- End plate of a hollow leg that slides on an air pad and carries one end of a beam. Each leg needs one below and one above.
- Datum: the pad's axis for x and y; z = 0 on the leg's end.
- Leg: M6 threads at x = ±23, y = ±53.
- Below: a ball stud M12 x 1 on the datum axis, with up to 600 N. It is reached through the leg's open side.
- Above: the beam rests on the plate, held by M10 screws at x = ±18, y = ±19. A sliding tray is held by M5 shoulder screws at x = ±18, y = 112.
- A 4 mm air hose passes at y = 88.
- A sheet cover surrounds the plate: 92 wide inside, round ends centred at y = -52.5 and 107.5. M3 screws at y = -2.5 and 57.5 on both sides.
- 500 a year.

Upper and lower plate share the leg's screws and the cover's outline, and their other holes don't collide. One drawing therefore serves both ends: a single jig and a batch of 500 are worth a few unused holes. The pattern is symmetrical in x, so the plate can simply be turned over.

It is milled from 6061 plate, 18 mm thick. The threads for the M10 screws and the M12 x 1 stud run right through, so both get nearly that full length. The leg is open on one side next to the stud, so the plate is reckoned to span the 106 mm between the leg's screws in y. With 600 N on the stud the moment is 15.9 N m, about 6 MPa over 60 mm of width less the stud's hole, which is little for 6061.

The outline is a 92 mm wide oblong with round ends, 252 long, so its edge backs the cover and takes the M3 screws at mid-thickness. The M6 heads are sunk 7 mm, because the beam must lie flat on that face. The M5 threads are blind, and a 10 mm hole passes the hose.

CAD program (FreeCAD, mm):

```python
"""Leg plate. One closes each end of the slim leg: the lower carries the air pad, the upper the beam."""

import math
import FreeCAD as App
import Part
from FreeCAD import Vector

COVER_T = 1.5
PAD_GAP, STUD_WALL = 4, 22  # from a pad's back to its carrier, and to the face that the locknut bears on
STUD_D = 12
SLIM_W = 95
SLIM_FRONT = -100
BRIDGE_REAR = 155
BEAM_BOLTS = (18, 19)
TRAY_T = 2
TRAY_SCREW_Y = 112
SLIDE_THREAD = (5, 7)
CHANNEL = (60, 120)
CHANNEL_BOSS = 14
HOSE_HOLE_Y = 88
PLATE_T = STUD_WALL - PAD_GAP
PITCH = {3: 0.5, 4: 0.7, 5: 0.8, 6: 1, 8: 1.25, 10: 1.5, 12: 1.75, 16: 2}
CLEARANCE = {3: 3.4, 4: 4.5, 5: 5.5, 6: 6.6, 8: 9, 10: 11, 12: 13.5}
COUNTERBORE = {3: 6.5, 4: 8.5, 5: 9.5, 6: 11, 8: 14.5, 10: 17.5, 12: 20}
UP = Vector(0, 0, 1)
BOTH = (-1, 1)


def middle(pair):
    return sum(pair) / 2


def holes(shape, points, d, depth, start=0, way=UP):
    """Holes that run down from each point, against way, from start below it."""
    for point in points:
        shape = shape.cut(Part.makeCylinder(d / 2, depth, point - way * start, way * -1))
    return shape


def blind_threads(shape, points, d, depth, start=0, way=UP):
    """Tapped holes, with the core drilled on for the tap's lead."""
    shape = holes(shape, points, d, depth, start, way)
    return holes(shape, points, round(d - PITCH[d], 1), depth + 2 * PITCH[d], start, way)


def thread_depth(d, length, grip):
    """Depth of thread for a screw; grip is what it clamps."""
    return length - grip + math.ceil(1.5 * PITCH[d])


def slot(a, b, width):
    """A slot along y between two centres."""
    r = width / 2
    side = Vector(r, 0, 0)
    end = Vector(0, r, 0)
    edges = [
        Part.LineSegment(a + side, b + side).toShape(),
        Part.Arc(b + side, b + end, b - side).toShape(),
        Part.LineSegment(b - side, a - side).toShape(),
        Part.Arc(a - side, a - end, a + side).toShape(),
    ]
    return Part.Face(Part.Wire(edges))


SLIM_Y = middle((SLIM_FRONT, BRIDGE_REAR))
SLIM_LEG_GRIP = 11
SLIM_LEG_SCREWS = [Vector(sx * (CHANNEL[0] - CHANNEL_BOSS) / 2, sy * (CHANNEL[1] - CHANNEL_BOSS) / 2, PLATE_T) for sx in BOTH for sy in BOTH]  # M6x25
BEAM_SCREWS = [Vector(sx * BEAM_BOLTS[0], sy * BEAM_BOLTS[1], PLATE_T) for sx in BOTH for sy in BOTH]  # M10x35
TRAY_SLIDES = [Vector(s * 18, TRAY_SCREW_Y, PLATE_T) for s in BOTH]

r = SLIM_W / 2
p = slot(Vector(0, SLIM_FRONT + r, 0), Vector(0, BRIDGE_REAR - r, 0), SLIM_W - 2 * COVER_T).extrude(UP * PLATE_T)
p = holes(p, [Vector(0, 0, PLATE_T)], STUD_D, PLATE_T + 2, -1)
p = holes(p, [Vector(0, HOSE_HOLE_Y, PLATE_T)], 10, PLATE_T + 2, -1)
p = holes(p, SLIM_LEG_SCREWS, CLEARANCE[6], PLATE_T + 2, -1)
p = holes(p, SLIM_LEG_SCREWS, COUNTERBORE[6], PLATE_T - SLIM_LEG_GRIP)
p = holes(p, BEAM_SCREWS, 10, PLATE_T + 2, -1)
p = blind_threads(p, TRAY_SLIDES, SLIDE_THREAD[0], thread_depth(5, 12, TRAY_T))
for s in BOTH:
    # M3x8 cover screws, from the sides
    points = [Vector(s * r, SLIM_Y + sy * 30, PLATE_T / 2) for sy in BOTH]
    p = blind_threads(p, points, 3, thread_depth(3, 8, COVER_T), COVER_T, Vector(s, 0, 0))

result = p
Part.show(result)
```
